A small polishing spindle hangs beside a force sensor on a robot's hand, and this part holds it there. Both neighbours sit on its upper face, in one plane. The origin is the sensor's axis.

- Sensor: Ø78 face, pilot Ø19.96 and 2 mm high, four M4 threads on Ø36 at 45° and every 90°
- Spindle: centred at x = 62 mm, body Ø40, pilot Ø16.96 and 3 mm high, four M3 threads on Ø29 at 45° and every 90°
- The chuck on the spindle's shaft starts 6 mm below the plane and mustn't be touched
- Touchdown pushes the spindle up with 50 N along its axis
- Keep it light, since the sensor also feels its weight; polish and wool dust are wiped off daily
- 500 a year

With both neighbours in one plane, a flat plate is enough. It is laser cut from 4 mm 6061-T6 sheet, so no tool is needed. The two pilot bores are cut small and finished to Ø20 and Ø17 on the mill, because they set the spindle's place.

Four millimetres cover the spindle's 3 mm pilot and leave 2 mm to the chuck. The worst bending lies at the nearer M4 screws, 49 mm from the spindle: 50 × 49 = 2.5 N·m. About 36 mm of width remain beside the countersinks, so the stress is 2,470 / (36 × 4² / 6) = 26 MPa, far below this alloy's yield. Pushed upward, the plate also leans on the sensor's face, which lowers it further.

The outline is an Ø56 round at the sensor and an Ø43 round at the spindle, joined by tangents; they leave 5.5 and 3.6 mm beyond the screw heads. Countersunk screws keep the underside smooth to wipe. Anodising protects it.

The model, in CadQuery:

```python
"""Spindle bracket."""

import math
import cadquery as cq

CLEAR = {2: 2.4, 2.5: 2.9, 3: 3.4, 4: 4.5, 6: 6.6, 8: 9}
HUB_PCD = 36
HUB_PILOT = 20
SPINDLE_X = 62
SPINDLE_PILOT = 17
SPINDLE_PCD = 29
HOLDER_T, HOLDER_D, HOLDER_EAR = 4, 56, 43
DOWN = cq.Plane(origin=(0, 0, 0), xDir=(1, 0, 0), normal=(0, 0, -1))


def polar(r, angle):
    return r * math.cos(angle), r * math.sin(angle)


lean = math.acos((HOLDER_D - HOLDER_EAR) / 2 / SPINDLE_X)
hub_x, hub_y = polar(HOLDER_D / 2, lean)
ear_x, ear_y = polar(HOLDER_EAR / 2, lean)

bracket = (
    cq.Workplane("XY")
    .moveTo(hub_x, hub_y)
    .threePointArc((-HOLDER_D / 2, 0), (hub_x, -hub_y))
    .lineTo(SPINDLE_X + ear_x, -ear_y)
    .threePointArc((SPINDLE_X + HOLDER_EAR / 2, 0), (SPINDLE_X + ear_x, ear_y))
    .close()
    .moveTo(0, 0)
    .circle(HUB_PILOT / 2)
    .moveTo(SPINDLE_X, 0)
    .circle(SPINDLE_PILOT / 2)
    .extrude(HOLDER_T)
)

# screw holes, countersunk from below
bracket = (
    bracket.copyWorkplane(cq.Workplane(DOWN))
    .polarArray(HUB_PCD / 2, 45, 360, 4)
    .cskHole(CLEAR[4], 2.24 * 4, 90)
)
bracket = (
    bracket.copyWorkplane(cq.Workplane(DOWN))
    .center(SPINDLE_X, 0)
    .polarArray(SPINDLE_PCD / 2, 45, 360, 4)
    .cskHole(CLEAR[3], 2.24 * 3, 90)
)

result = bracket
```
